The head of our welding positioner hangs between two short shafts. This part joins the head's block to the left shaft. The datum is the point where the tilt axis crosses the table's axis; x runs outward along the tilt axis.

- The block is 188 mm wide across the tilt axis and ends at x = 120. Its top is 10 mm above the axis, its underside 29 mm below. A round boss, 184 mm across, rises from the top about the table's axis. From x = 69 outward, a rebate 8.5 mm wide and 8.5 mm deep runs along the top edge of each side face, as room for a bend.
- The block has M8 threads in its top at x = 80, 66 mm to each side, and an 8 mm dowel at x = 108. In each side face it has M6 threads at x = 81 and 109, 12 mm below the axis.
- A 12 mm steel end plate with the shaft is joined to it for good at x = 138.

It passes 2.4 kN of weight and 400 N·m about the tilt axis. The fitter may not use shims. 150 a year.

A channel turned upside down over the block takes both loads: its web bears the weight and its flanges the twist. Across 188 mm, 400 N·m is a couple of only 2.1 kN.

I bend it from 6 mm S355 with 8 mm inner radii and weld the end plate to it. Welding distorts a channel, so the flanges start 0.5 mm too close on each side. They are then milled to 0.03 mm of play per side over the length of the block. That replaces shims. A 1 mm lead-in at the bottom edge guides the block in.

The web starts at x = 69 and is cut to a 95 mm radius, which clears the boss by 3 mm. Two M8 bolts and the dowel go through the web. Four M6 countersunk screws hold the flanges, with their heads sunk into the sheet.

The model, in CadQuery:

```python
"""Left wing."""

import cadquery as cq

CLEAR = {3: 3.4, 4: 4.5, 5: 5.5, 6: 6.6, 8: 9, 10: 11, 12: 13.5}  # ISO 273 clearance holes
SINK = {6: 13.5, 8: 18}  # countersinks for ISO 10642 heads
BLOCK_D = 188
BLOCK_TOP = 10
WING_T, WING_R, WING_IN, WING_OUT, WING_LOW, WING_CUT_R = 6, 8, 69, 138, -30, 95
WING_STOCK, WING_PLAY, WING_SEAT_TO, WING_SEAT_R, WING_LEAD_IN = 0.5, 0.03, 131, 7, 1  # the flanges are milled to the block after welding
WING_TOP, WING_HALF = BLOCK_TOP + WING_T, BLOCK_D / 2 - WING_STOCK + WING_T
WING_SCREWS, WING_SCREW_Z = (81, 109), -12
WING_BOLTS = [(80, -66), (80, 66)]
WING_DOWEL_X = 108
WING_DOWEL = 8


def bar(half, top, radius):
    """A bar along the wing with its two upper edges rounded."""
    return (
        cq.Workplane("XY", origin=(WING_IN, 0, WING_LOW))
        .box(WING_OUT - WING_IN, 2 * half, top - WING_LOW, centered=(False, True, False))
        .edges("|X and >Z")
        .fillet(radius)
    )


def wing_seat(more=0.0):
    """What the cutter takes from the flanges, seen from below."""
    return (
        cq.Sketch()
        .rect(2 * (WING_SEAT_TO + more), BLOCK_D + 2 * (WING_PLAY + more))
        .vertices()
        .fillet(WING_SEAT_R + more)
    )


low = cq.Workplane("XY", origin=(0, 0, WING_LOW))
top = cq.Workplane("XY", origin=(0, 0, WING_TOP))

channel = bar(WING_HALF, WING_TOP, WING_R + WING_T).cut(bar(WING_HALF - WING_T, BLOCK_TOP, WING_R))
channel = channel.copyWorkplane(top).hole(2 * WING_CUT_R)
channel = channel.cut(low.placeSketch(wing_seat()).extrude(BLOCK_TOP - WING_R - WING_LOW))
channel = channel.cut(low.placeSketch(wing_seat(WING_LEAD_IN)).extrude(WING_LEAD_IN, taper=45))

channel = (
    channel.copyWorkplane(cq.Workplane("XZ", origin=(0, -WING_HALF, 0)))
    .pushPoints([(x, WING_SCREW_Z) for x in WING_SCREWS])
    .cskHole(CLEAR[6], SINK[6], 90, depth=WING_T)
    .copyWorkplane(cq.Workplane("ZX", origin=(0, WING_HALF, 0)))
    .pushPoints([(WING_SCREW_Z, x) for x in WING_SCREWS])
    .cskHole(CLEAR[6], SINK[6], 90, depth=WING_T)
)

channel = (
    channel.copyWorkplane(top)
    .pushPoints(WING_BOLTS)
    .hole(CLEAR[8])
    .copyWorkplane(top)
    .pushPoints([(WING_DOWEL_X, 0)])
    .hole(WING_DOWEL + 0.02)
)

result = channel
```
